On top of each of two columns, 3.3 m up, a toothed belt runs over a pulley. Cover it so that nothing can fall into the belt or be drawn in from front, top or back. 24 a year.

Datum: top of the column's head plate, 95 mm behind the pulley's axis; y to the rear. The axis is at y −95, z 33. The pulley is 75 mm over its flanges and 28 mm wide. The head plate is open below the pulley, where the belt goes down.

Bearing blocks stand on both sides, with 80 mm between their feet. The pulley is midway between them. The head plate has two M5 threads at y 0, 24 mm apart across the column; their middle is 9 mm to one side of the pulley's. Fitters must be able to take the cover off without touching shaft or belt. Indoor use.

The bearing blocks stand at the sides, so a single folded strip over the pulley covers the rest. It is 48 mm wide, centred on the screws. The pulley's far side is 9 + 14 = 23 mm from there, so half the width just covers it, and the strip still passes between the blocks' feet.

The strip is 2 mm DC01. A flat foot takes both M5 screws. It then rises behind the pulley, crosses over it and comes down in front to 3 mm above the head plate's level. The walls' inner faces are at y −41 and −149, which leaves 16 mm before and behind the flanges. Above them there are 38 mm. The upper corners are folded in two 45° steps.

All screws are behind the pulley, so the guard lifts straight off with belt and shaft in place. Laser and brake need no special tool for 24 a year.

The model, in FreeCAD:

```python
"""Pulley guard.

Drawn on its side: x runs to the rear (the brief's y), y up (the brief's z) and z across the column.
The origin is on top of the head plate, midway between the two screws.
"""

import FreeCAD as App
import Part
from FreeCAD import Vector


def both(half, middle=0):
    return (middle - half, middle + half)


CLEAR = {3: 3.4, 4: 4.5, 5: 5.5, 6: 6.6, 8: 9, 10: 11, 12: 13.5, 16: 17.5, 20: 21}
Y, Z = Vector(0, 1, 0), Vector(0, 0, 1)
SIDES = (-1, 1)
DUCT_T = 2
GUARD_W, GUARD_LINE, GUARD_SCREWS = 48, [(45, 1), (-40, 1), (-40, 80), (-70, 110), (-120, 110), (-150, 80), (-150, 3)], both(12)


def folded(line, thick, length):
    """Sheet bent along a line through its middle; the inside radius is one thickness."""
    points = [Vector(x, y, 0) for x, y in line]
    lefts = [Z.cross(b - a).normalize() for a, b in zip(points, points[1:])]
    mitres = [(a + b) * (thick / 2 / (1 + a.dot(b))) for a, b in zip(lefts[:1] + lefts, lefts + lefts[-1:])]
    faces = {s: [p + m * s for p, m in zip(points, mitres)] for s in SIDES}
    corners = faces[-1] + faces[1][::-1]
    section = Part.Face(Part.makePolygon(corners + corners[:1]))
    section.translate(Z * (-length / 2))
    piece = section.extrude(Z * length)
    for k in range(1, len(points) - 1):
        inside = 1 if lefts[k - 1].cross(lefts[k]).z > 0 else -1
        for s, radius in ((inside, thick), (-inside, 2 * thick)):
            bend = [e for e in piece.Edges if e.CenterOfMass.distanceToPoint(faces[s][k]) < 0.01]
            piece = piece.makeFillet(radius, bend)
    return piece


guard = folded(GUARD_LINE, DUCT_T, GUARD_W)
for z in GUARD_SCREWS:
    guard = guard.cut(Part.makeCylinder(CLEAR[5] / 2, DUCT_T, Vector(0, 0, z), Y))

result = guard
Part.show(result)
```
